- Job: the body of an airspeed probe on a wing's leading edge. It senses static pressure and carries the total-pressure line inside it.
- Datum: the leading edge, measured forward along the probe.
- Its socket is 6.2 mm in diameter and 22 mm deep, and opens at its bottom into the static line.
- A separate pointed nose closes the front. Its 3.9 mm spigot is 6 mm long, its shoulder sits at 49 mm and its tip at 54 mm.
- A 2 mm capillary runs through the middle from end to end; air must pass freely round it.
- Flight at up to 100 km/h, in any weather the aircraft flies in.
- People will catch it with a sleeve: allow 30 N sideways at the tip.
- 300 a year.

The socket and the spigot both suit a stock size, so this is drawn 6061-T6 tube, 6 mm outside and 4 mm inside, sawn to 71 mm: 22 in the socket and 49 in the wind. The capillary leaves a 1 mm ring for the static air.

A 30 N knock at the tip gives 1.6 N m where the tube leaves the socket. The section modulus is 17 mm³, so the stress is 95 MPa, well below what the alloy yields at.

Four 0.8 mm holes, a quarter turn apart, take the static pressure; together they even out a slight sideslip. They lie 30 mm behind the tip, five diameters, where the flow has settled after the nose, but only 24 mm ahead of a wing some 37 mm thick, which slows the air there by about a tenth. The static pressure therefore reads high by about a fifth of the dynamic pressure, and the airspeed low by about a tenth: some 90 km/h at a true 100. The autopilot's airspeed scale must be set for this before the reading is relied on, from flights both ways along the wind against the satellite receiver's speed. They are drilled in a jig, through one wall each.

The model, in build123d:

```python
"""Pitot tube."""

import math
from build123d import *

PITOT_D = 6
PITOT_OUT = 54
PITOT_IN = 22
PITOT_BORE = 4
PITOT_CONE = 5
STATIC_HOLES = (0.8, 30)


def cos(angle):
    return math.cos(math.radians(angle))


def sin(angle):
    return math.sin(math.radians(angle))


def polar(radius, angle):
    return radius * cos(angle), radius * sin(angle)


def frame(origin, z=(0, 0, 1), x=None):
    return Location(Plane(origin, x_dir=x or ((0, 1, 0) if abs(z[0]) > 0.9 else (1, 0, 0)), z_dir=z))


def eased(points):
    """A lathe profile of (radius, z) or (radius, z, chamfer), with its chamfers worked out."""
    out = []
    for k, (r, z, *size) in enumerate(points):
        for near in (points[k - 1], points[(k + 1) % len(points)]) if size else ():
            step = size[0] / math.dist((r, z), near[:2])
            out.append((r + (near[0] - r) * step, z + (near[1] - z) * step))
        out += [] if size else [(r, z)]
    return out


def turned(*points):
    with BuildPart() as part:
        with BuildSketch(Plane.XZ):
            Polygon(*eased(points), align=None)
        revolve(axis=Axis.Z)
    return part.part


def tube(bore, outside, low, high):
    return turned((bore / 2, low), (outside / 2, low), (outside / 2, high), (bore / 2, high))


def cut_at(tool, *places):
    """Takes the tool out of the piece that is being built, at each place."""
    add([place * tool for place in places], mode=Mode.SUBTRACT)


def radial(radius, angles, z):
    return [frame((*polar(radius, a), z), (*polar(1, a), 0), (0, 0, 1)) for a in angles]


SQUARE = (0, 90, 180, 270)
TUBE_END = PITOT_OUT - PITOT_CONE
STATIC_PORTS = radial(PITOT_D / 2, SQUARE, PITOT_OUT - STATIC_HOLES[1])

with BuildPart() as probe:
    add(tube(PITOT_BORE, PITOT_D, -PITOT_IN, TUBE_END))
    cut_at(tube(0, STATIC_HOLES[0], -PITOT_D / 2 + 1, 0), *STATIC_PORTS)

result = probe.part
```
